This is the back half of a toy robot's head, and it holds the loudspeaker. Datum: x from the middle, y rearward from the joint, z above the floor, in mm.

- Joint with the front half at y = 0. z/half width: 158.5/24.8, 163.5/29.3, 169/30.3, 180/29.5, 193/28, 199/24.3, 203/19, 206.5/12.5, 208.5/5.8; flat underside at 155.5.
- The front half's three bosses, 5 thick, end at y = −5.2: x/z ±15/164.5 and 0/199.5. Screws 2.3 x 8, driven from behind.
- Neck: 20 wide, reaching y = 8, with a flange 2 larger all round at z 157.5–159.1. The head must not pull off.
- Speaker: 27 across, rim 2.6 thick, facing rearward at y = 19.5, z = 179.
- Ear caps: 28 across, axes at x ±29.4, z 179.3, tilted up 4°, skirts 6.4 deep, with tabs 5.6 wide standing out 1.7 above and below.
- Falls from 850 mm; toy 420 g.
- 200,000 a year.

A head takes knocks, so the shell is moulded in ABS with 2 mm walls. All its features run along y and need no slides.

The bosses end in front of the joint, so three screw tubes reach 6 mm past it to meet them. Each has a socket for the boss and a 1.6 mm floor under the screw head, which leaves 6.4 mm of an 8 mm screw to bite.

The underside has a mouth 20.2 mm wide that closes round the neck below its flange. Once the halves are screwed together, the flange can't come out, and the neck needs no screw of its own.

The speaker drops from the front into a ring with a 27.1 mm bore and rests on a narrow ledge. Glue holds it there, since the ring is open to the front. Behind it are 19 holes of 1.6 mm, open to the rear, in two rings round a middle one.

Ribs above and below each ear are notched for the caps' tabs, so closing the head traps the ears as well. The crest on top, 0.9 mm proud, is styling.

The model, in FreeCAD:

```python
"""Helmet rear."""

import math
import FreeCAD as App
import Part
from FreeCAD import Vector

LEFT, RIGHT = 1, -1
WALL, DRAFT, LEAN, LEAST_DRAFT, FIT = 2, 1, 2, 0.6, 0.1
SCREW_HOLE_D = 2.5
BOSS_D, SPIGOT, WELL_D, WELL_WALL, WELL_FLOOR = 5, 0.8, 4.9, 1.2, 1.6
HEAD_ROWS = [(154.5, 16.5, 17, 2.1), (158.5, 24.8, 21.6, 2.6), (163.5, 29.3, 24.6, 3), (169, 30.3, 26, 3.3), (180, 29.5, 26, 3.3), (193, 28, 22.8, 2.9),
             (199, 24.3, 18.8, 2.5), (203, 19, 14.6, 2.3), (206.5, 12.5, 9.5, 2.1), (208.5, 5.8, 4.4, 2), (209.1, 1.8, 1.4, 2)]
CHIN_Z, CREST_H = 155.5, 0.9
CREST_PAD = [(6.3, 205), (8, 213)]
CREST_RIBS = [[(12.4, 196.5), (14.6, 196), (14.6, 211), (12.4, 211)], [(16.6, 200), (19, 198.7), (19, 210), (16.6, 210)], [(23, 195.5), (27, 194.8), (28.5, 196), (23, 204)]]
EAR_X = 29.4
EAR_Z = 179.3
EAR_TILT = 4
EAR_D = 28
EAR_SKIRT, EAR_TAB, EAR_RIB_T, EAR_RIB_BACK = 6.4, (5.6, 1.7, 1.4), 1.1, 2.8
HEAD_SCREWS = [(15, 164.5, -6), (-15, 164.5, -6), (0, 199.5, -6)]  # x, z and the y at which the screw tube ends, in front of the joint
SPEAKER_D = 27
SPEAKER_T = 2.6
SPEAKER_Z = 179
SPEAKER_Y = 19.5
SOUND_HOLES, SOUND_HOLE_D = [(0, 1), (4.5, 6), (9, 12)], 1.6  # radius and count of each ring
NECK_KEY = (10, 8)
NECK_FLANGE_Z = (157.5, 159.1)


def tan(degrees):
    return math.tan(math.radians(degrees))


def polar(length, degrees, start=(0, 0)):
    return start[0] + length * math.cos(math.radians(degrees)), start[1] + length * math.sin(math.radians(degrees))


def bearing(a, b):
    return math.degrees(math.atan2(b[1] - a[1], b[0] - a[0]))


def point(axis, u, v, h):
    """h lies along the axis; u and v are the other two coordinates in their usual order."""
    return Vector(*{"X": (h, u, v), "Y": (u, h, v), "Z": (u, v, h)}[axis])


def rect(u0, u1, v0, v1):
    return [(u0, v0), (u1, v0), (u1, v1), (u0, v1)]


def flipped(outline, hand=RIGHT):
    return [(hand * u, v) for u, v in outline]


def both(half):
    """The symmetric outline of which this is one half."""
    return half + [p for p in flipped(half[::-1]) if p[0]]


def grown(outline, by):
    """The outline moved outward all round."""
    ring = list(zip(outline[-1:] + outline[:-1], outline, outline[1:] + outline[:1]))
    way, out = math.copysign(90, sum(a[0] * b[1] - a[1] * b[0] for a, b, _ in ring)), []
    for a, b, c in ring:
        first = bearing(a, b)
        half = ((bearing(b, c) - first + 180) % 360 - 180) / 2
        out.append(polar(by / math.cos(math.radians(half)), first + half - way, b))
    return out


def prism(axis, outline, h0, h1, grow=0, draft=DRAFT):
    """The outline at h0, drawn in by the draft toward h1; a negative draft widens it."""
    near = [point(axis, u, v, h0) for u, v in grown(outline, grow)]
    far = [point(axis, u, v, h1) for u, v in grown(outline, grow - abs(h1 - h0) * tan(draft))]
    sides = [near[::-1], far]
    for k in range(len(near)):
        sides.append([near[k - 1], near[k], far[k], far[k - 1]])
    return Part.Solid(Part.Shell([Part.Face(Part.makePolygon(s + s[:1])) for s in sides]))


def post(axis, u, v, h0, h1, d, draft=0):
    """A pin of diameter d at h0, drawn in by the draft toward h1."""
    base, way, long = point(axis, u, v, h0), point(axis, 0, 0, h1 - h0), abs(h1 - h0)
    if draft:
        return Part.makeCone(d / 2, d / 2 - long * tan(draft), long, base, way)
    return Part.makeCylinder(d / 2, long, base, way)


def spline(points, start, end):
    """The smooth cubic through the points, one unit of parameter apart, with the given end derivatives."""
    last = len(points) - 1
    slopes, weights = [start], [0]
    for i in range(1, last):
        w = 1 / (4 - weights[-1])
        slopes.append(((points[i + 1] - points[i - 1]) * 3 - slopes[-1]) * w)
        weights.append(w)
    slopes.append(end)
    for i in range(last - 1, 0, -1):
        slopes[i] = slopes[i] - slopes[i + 1] * weights[i]
    poles = [points[0], points[0] + start * (1 / 3)]
    for i in range(1, last):
        poles.append(points[i] * 2 - points[i + 1] + (slopes[i] * 2 + slopes[i + 1]) * (1 / 3))
    poles += [points[-1] - end * (1 / 3), points[-1]]
    curve = Part.BSplineCurve()
    curve.buildFromPolesMultsKnots(poles, [4] + [1] * (last - 1) + [4], [float(k) for k in range(last + 1)], False, 3)
    return curve.toShape()


def arch(half, depth, full, slope, past, steps):
    """Evenly spaced points (across, high) over a half superellipse that starts past the parting and leans in by slope."""
    high = depth + past
    lean, fine = min(slope * high, half / 2), []
    for k in range(401):
        t = math.pi * k / 400
        rise = math.sin(t) ** (2 / full) if 0 < k < 400 else 0
        across = (half + lean * (past / high - rise)) * math.copysign(abs(math.cos(t)) ** (2 / full), math.cos(t))
        fine.append(Vector(across, high * rise - past, 0))
    run = [0]
    for a, b in zip(fine, fine[1:]):
        run.append(run[-1] + (b - a).Length)
    spots = [fine[0]]
    for i in range(1, steps):
        s = run[-1] * i / steps
        k = sum(r <= s for r in run) - 1
        spots.append(fine[k] + (fine[k + 1] - fine[k]) * ((s - run[k]) / (run[k + 1] - run[k])))
    spots.append(fine[-1])
    speed = run[-1] / steps / math.hypot(lean, high)
    return spots, Vector(-lean * speed, high * speed, 0)


def even(rows):
    """Rows at even steps, on curves that pass through the given ones and never overshoot them."""
    steps = [math.hypot(b[0] - a[0], max(abs(v - u) for u, v in zip(a[1:4], b[1:4]))) for a, b in zip(rows, rows[1:])]
    rates = [[(v - u) / h for u, v in zip(a, b)] for a, b, h in zip(rows, rows[1:], steps)]
    slopes = [rates[0], *([2 * p * q / (p + q) if p * q > 0 else 0 for p, q in zip(a, b)] for a, b in zip(rates, rates[1:])), rates[-1]]
    out, count = [], 2 * len(rows) - 2
    for i in range(count):
        s, k = i * sum(steps) / (count - 1), 0
        while k < len(steps) - 1 and s > steps[k]:
            s, k = s - steps[k], k + 1
        t, h = s / steps[k], steps[k]
        out.append([(1 + 2 * t) * (1 - t) ** 2 * a + t * (1 - t) ** 2 * h * p + t * t * (3 - 2 * t) * b + t * t * (t - 1) * h * q
                    for a, b, p, q in zip(rows[k], rows[k + 1], slopes[k], slopes[k + 1])])
    return out


def hull(rows, inset=0):
    """One half of a smooth upright body, pulled along y. Rows: height, from and to along the parting, depth, fullness."""
    rows, past, wires = even(rows), 0.8 + inset / 4, []
    for k, (z, u0, u1, depth, full) in enumerate(rows):
        a, b = rows[max(k - 1, 0)], rows[min(k + 1, len(rows) - 1)]
        tilts = [math.atan2(way * (b[i] - a[i]), b[0] - a[0]) for i, way in ((1, -1), (2, 1), (3, 1))]
        rise = inset * (math.sin(tilts[0]) + math.sin(tilts[1]) + 2 * math.sin(tilts[2])) / 4
        less = [(inset - rise * math.sin(t)) / math.cos(t) for t in tilts]
        u0, u1, depth, z = u0 + less[0], u1 - less[1], depth - less[2], z + rise
        spots, way = arch((u1 - u0) / 2, depth, full, tan(LEAN) / max(min(map(math.cos, tilts[:2])), 0.3), past, 12)
        spots = [Vector((u0 + u1) / 2 + p.x, p.y, z) for p in spots]
        curve = spline(spots, way, Vector(way.x, -way.y, 0))
        wires.append(Part.Wire([curve, Part.makeLine(spots[-1], spots[0])]))
    return Part.makeLoft(wires, True, False, False, 8)


def centred(rows):
    return [(z, -half, half, depth, full) for z, half, depth, full in rows]


def tubes(screws):
    return [post("Y", x, z, y, 40, WELL_D + 2 * WELL_WALL, -DRAFT) for x, z, y in screws]


def wells(screws):
    return [post("Y", x, z, y + SPIGOT + WELL_FLOOR, 45, WELL_D, -LEAST_DRAFT) for x, z, y in screws]


def sockets(screws):
    return [post("Y", x, z, y, y + SPIGOT, BOSS_D + 1.5 * FIT).fuse(post("Y", x, z, y, y + 3, SCREW_HOLE_D)) for x, z, y in screws]


def skull(inset=0):
    return hull(centred(HEAD_ROWS), inset)


def helmet_form(inset=0):
    stock = prism("Y", rect(-40, 40, CHIN_Z, 220), -0.3 if inset > 0 else 0, 45, -inset, LEAST_DRAFT)
    return max(skull(inset).common(stock).Solids, key=lambda s: s.Volume)


def crest():
    outlines = [both(CREST_PAD), *(flipped(rib, hand) for rib in CREST_RIBS for hand in (LEFT, RIGHT))]
    skin = skull(-CREST_H)
    return [s for o in outlines for s in skin.common(prism("Y", o, 0, 26, draft=LEAST_DRAFT)).Solids]


def ear_place(hand):
    """z points out of the head, y up."""
    turn = App.Rotation(Vector(0, 1, 0), -hand * EAR_TILT) * App.Rotation(Vector(0, 0, 1), hand * 90) * App.Rotation(Vector(1, 0, 0), 90)
    return App.Placement(Vector(hand * EAR_X, 0, EAR_Z), turn)


def ear_ribs():
    """A rib above and one below each ear, notched for its tabs."""
    near, ribs = EAR_D / 2 + 4 * FIT, []
    for hand in (LEFT, RIGHT):
        for way in (1, -1):
            outline = rect(way * near, way * (near + EAR_RIB_T), -EAR_SKIRT - EAR_RIB_BACK, 4)
            rib = prism("X", outline, -hand * 0.5, hand * 28, draft=-LEAST_DRAFT)
            ribs.append(rib.transformed(ear_place(hand).toMatrix()))
    return ribs


def ear_seats():
    wide, long, thick = EAR_TAB
    high = EAR_D + 2 * long
    seat = post("Z", 0, 0, -EAR_SKIRT - 2, 6, EAR_D + 2 * FIT)
    seat = seat.fuse(prism("Z", rect(-wide / 2, wide / 2, -high / 2, high / 2), -EAR_SKIRT - FIT, thick - EAR_SKIRT + FIT, FIT, 0))
    seats = []
    for hand in (LEFT, RIGHT):
        # the seam of the round wall points to the front, off this half
        seam = App.Placement(Vector(0, 0, 0), App.Rotation(Vector(0, 0, 1), 90 + hand * 90))
        seats.append(seat.transformed((ear_place(hand) * seam).toMatrix()))
    return seats


def neck_key():
    outline = rect(-NECK_KEY[0] - FIT, NECK_KEY[0] + FIT, CHIN_Z - 2, NECK_FLANGE_Z[0] + 1)
    return prism("Y", outline, -1, NECK_KEY[1] + FIT, draft=LEAST_DRAFT)


seat = post("Y", 0, SPEAKER_Z, SPEAKER_Y - SPEAKER_T, 30, SPEAKER_D + 2.6, -DRAFT)
seat = seat.cut(post("Y", 0, SPEAKER_Z, SPEAKER_Y, 10, SPEAKER_D + FIT, -DRAFT))
seat = seat.cut(post("Y", 0, SPEAKER_Z, 10, 31, SPEAKER_D - 1.4, DRAFT))
holes = [polar(r, 360 * k / count, (0, SPEAKER_Z)) for r, count in SOUND_HOLES for k in range(count)]
posts = tubes(HEAD_SCREWS)

helmet = helmet_form().multiFuse(crest()).removeSplitter()

# stubs in front of the joint, from which the hollow carves the ends of the screw tubes
helmet = helmet.multiFuse([post("Y", x, z, y - 0.5, 1, 9) for x, z, y in HEAD_SCREWS])
hollow = helmet_form(WALL).multiFuse([post("Y", x, z, y - 1, 2, 10) for x, z, y in HEAD_SCREWS])
hollow = hollow.cut([*posts, *ear_ribs(), seat])
helmet = helmet.cut(hollow)

for tool in [*ear_seats(), neck_key(), *wells(HEAD_SCREWS), *sockets(HEAD_SCREWS)]:
    helmet = helmet.cut(tool)
helmet = helmet.cut([post("Y", x, z, SPEAKER_Y, 30, SOUND_HOLE_D) for x, z in holes])

result = helmet.removeSplitter()
Part.show(result)
```
